The RF plug of a 3 kW matching box must not be exposed while power is on. A removable guard shelters it from above and operates an interlock. Positions are x, z in mm from the case's lower left corner, seen from the front.
- The 7-16 jack, thread M29, is at 274, 30. Its plug and cable come straight out, and the cable must stay free.
- The panel offers two M4 threads at 307 and 329, z 79.
- A 4 mm pin pressed into the guard enters the panel at 266, 79 and holds a switch closed. Removing the guard must release it.
- Neighbouring plugs start at x 354 on the right and z 143 above. At most 120 mm may project from the panel.
- It bears only its own weight and the switch's light spring, but hands touch it.
- Clean room, 5 to 40 °C; 300 a year.

Guard and interlock pin have to leave together, so the pin sits in the guard itself: unscrew it and the switch opens. A 4 mm hole takes the pin, in the same flange as the two screw holes. The pin's position relative to the screws therefore depends on this one part.

The piece is 3 mm 5052 aluminium, laser cut and folded at a 3 mm inside radius. It is tumbled to take off sharp edges, since hands touch it, and given a conductive coat. The edges of the three holes lie only about 2 mm from the bend, and folding would pull them oval and loosen the pin. They are therefore drilled after folding, not laser cut before it.

A 19 mm flange lies against the panel. From it a shelf 100 mm wide reaches 84 mm out over the plug. Its underside is at z 69, 24.5 mm above the jack's thread, which leaves room for the plug's nut.

At the right the shelf continues to 100 mm and turns down as an apron, 45 mm wide and 50 mm high. The apron starts at x 304, 30 mm beside the jack's axis, so the cable runs out past it.

The model, in OpenSCAD:

```openscad
// Guard. Stands over the RF plug; its pin closes the interlock.
// The origin is on the panel's face at the case's x 299, z 69; y points into the case.

$fn = 96;

CLEAR_4 = 4.5;
GUARD_X = 299;
GUARD_W = 100;
GUARD_T = 3;
GUARD_Z = 69;
GUARD_OUT = 100;
GUARD_LINE = 79;
SHELF_OUT = 84;
APRON_W = 45;
APRON_H = 50;
NORTH = 90;
SOUTH = 270;

GUARD_PIN = 266;
PIN_D = 4;
GUARD_SEATS = [307, 329];

t = GUARD_T;
eps = 0.01;

// Holes through the upright wall, at the case's places.
module holes(places, d) {
    translate([-GUARD_X, 0, -GUARD_Z])
        for (x = places)
            translate([x, eps, GUARD_LINE])
                rotate([90, 0, 0])
                    cylinder(d = d, h = t + 2 * eps);
}

// A square bend of inside radius t that leaves the sheet along x and rises along z.
module flange(length, depth, t) {
    rotate([90, 0, 0])
        linear_extrude(length, center = true) {
            intersection() {
                translate([0, 2 * t])
                    difference() {
                        circle(2 * t);
                        circle(t);
                    }
                square(2 * t);
            }
            translate([t, 2 * t])
                square([t, depth - 2 * t]);
        }
}

difference() {
    union() {
        translate([-GUARD_W / 2, -SHELF_OUT, 0])
            cube([GUARD_W, SHELF_OUT - 2 * t, t]);
        translate([GUARD_W / 2 - APRON_W, 2 * t - GUARD_OUT, 0])
            cube([APRON_W, GUARD_OUT - 4 * t, t]);
        translate([0, -2 * t, 0])
            rotate([0, 0, NORTH])
                flange(GUARD_W, 19, t);
        translate([(GUARD_W - APRON_W) / 2, 2 * t - GUARD_OUT, t])
            rotate([0, 0, SOUTH])
                rotate([180, 0, 0])
                    flange(APRON_W, APRON_H, t);
    }
    holes(GUARD_SEATS, CLEAR_4);
    holes([GUARD_PIN], PIN_D);
}
```
